The electronics cabinet of our liquid handler needs a floor and an inner wall, and that wall also holds one end of the gantry beam. Take x forward from the cabinet's rear and z up from the deck, in mm. The cabinet is 430 long here and 142 wide; its lower part ends at z = 304.

- Beam: butts on the wall's outer face, with M6 threads at x 44 and 126, z 161 and 255. A stalled probe twists it with 35 N m.
- Beam motor: inside the wall at (73, 208), with a 38.1 pilot and M4 screws on a 47.14 square. It pushes or pulls with up to 176 N and must be free to shift until its lead screw runs true.
- Power supply, 650 g: feet 214 apart, centred on (270, 237).
- Circuit board: six holes at x 176, 270 and 364, z 51 and 169, held 8 off the wall's inner face.
- Deck: M4 threads at x 30 and 400, 31 and 121 in from the wall's outer face. One more, at x 45 and 81 in, takes the screw that earths the deck.
- Cables: a plug for the probe's arm at (77, 292) and a grommet at (61, 155), each in a 12 hole in the wall.
- Home sensor: M5 x 0.5, screwed into the wall at (108, 177) and locked with a nut.
- Front cover: a 3.5 tapping screw holds its lip through the wall at (422, 13).

The wall needs an earth connection. Quantity: 300 a year.

One sheet with one bend gives both the floor and the wall, and leaves the cabinet open for wiring. I use 2 mm DC01 steel, laser-cut, folded and powder-coated. The motor's 176 N tries to bend the wall, and steel is three times as stiff as aluminium of the same thickness.

The twist from the beam acts in the plane of the wall. The four beam screws lie 62 mm from their centre, so each takes 35,000/(4 x 62), about 140 N. On a 6 mm screw in 2 mm sheet that is only 12 MPa. The motor's screws sit inside the beam's pattern, so its thrust crosses a short piece of sheet before it reaches the beam.

The motor's hole is 40.1 mm, which leaves 1 mm all round the pilot. The lead screw, not the hole, then sets the motor's place before it is tightened.

Pressed-in nuts, studs and standoffs hold the motor, supply and board. The floor is 137 mm deep and stops short of the cabinet's outer panel. An earth stud stands on it.

The part in OpenSCAD (millimetres):

```openscad
// Chassis.

$fn = 96;

CLEAR = [[3.5, 3.9], [4, 4.5], [6, 6.6]];  // screw size, clearance hole
CLINCH_HOLE = 5.4;  // self-clinching nut M4
SHEET = 2;
CAB_L = 430;
CAB_W = 142;
SEAM = 304;
SIDE = CAB_W / 2;
INSIDE = CAB_W / 2 - SHEET;
BOARD_HOLES = [94, 118];
BEAM_PORTS = [44, 82, 94];  // middle and pitches
X_SCREW = 32;
SENSOR_D = 5;
NEMA23 = [56.4, 47.14, 38.1];  // face, hole pitch, pilot
eps = 0.1;

// Places on the side wall are [x, z], those on the floor [x, y].
// y = 0 is the middle of the cabinet's width, 71 in from the wall's outer face; y runs towards the wall.
BEAM = [41, 208];
X_MOTOR = BEAM + [X_SCREW, 0];
BOARD = [270, 110];
SUPPLY = [270, 237];  // the supply hangs on the wall, high above spills
SUPPLY_STUDS = grid(SUPPLY, 214, 0, 2, 1);
Z_PLUG = [77, 292];
Y_GROMMET = [61, 155];
X_SENSOR = [108, 177];
EARTH = [45, -10];
EARTH_STUD = [70, -25];

function grid(place, dx, dy, nx = 2, ny = 2) =
    [for (i = [0 : nx - 1], j = [0 : ny - 1])
        place + [(i - (nx - 1) / 2) * dx, (j - (ny - 1) / 2) * dy]];

function arc(centre, r, from, to, steps = 24) =
    [for (i = [0 : steps])
        let (a = from + (to - from) * i / steps)
        centre + r * [cos(a), sin(a)]];

module floor_holes(d, places) {
    for (p = places)
        translate([p[0], p[1], -eps])
            cylinder(d = d, h = SHEET + 2 * eps);
}

module wall_holes(d, places) {
    for (p = places)
        translate([p[0], SIDE + eps, p[1]])
            rotate([90, 0, 0])
                cylinder(d = d, h = SHEET + 2 * eps);
}

// Floor and side wall, joined by a right-angled bend of inside radius SHEET.
module sheet() {
    bend = [SIDE - 2 * SHEET, 2 * SHEET];
    edge = SIDE - (CAB_W - 5);
    rotate([90, 0, 90])
        linear_extrude(height = CAB_L)
            polygon(concat(
                [[edge, 0]],
                arc(bend, 2 * SHEET, -90, 0),
                [[SIDE, SEAM], [INSIDE, SEAM]],
                arc(bend, SHEET, 0, -90),
                [[edge, SHEET]]
            ));
}

difference() {
    sheet();

    // Chassis, earth, beam and lip screws
    floor_holes(lookup(4, CLEAR), grid([215, -5], 370, 90));
    floor_holes(lookup(4, CLEAR), [EARTH]);
    wall_holes(lookup(6, CLEAR), grid(BEAM + [BEAM_PORTS[0], 0], BEAM_PORTS[1], BEAM_PORTS[2]));
    wall_holes(lookup(3.5, CLEAR), [[422, 13]]);

    // X motor screws
    wall_holes(CLINCH_HOLE, grid(X_MOTOR, NEMA23[1], NEMA23[1]));

    // Earth and supply studs
    floor_holes(4, [EARTH_STUD]);
    wall_holes(4, SUPPLY_STUDS);

    wall_holes(NEMA23[2] + 2, [X_MOTOR]);  // the nut, run home, centres the motor before it is tightened
    wall_holes(12, [Z_PLUG, Y_GROMMET]);
    wall_holes(SENSOR_D, [X_SENSOR]);

    // Board standoffs
    wall_holes(4.2, grid(BOARD, BOARD_HOLES[0], BOARD_HOLES[1], 3));
}
```
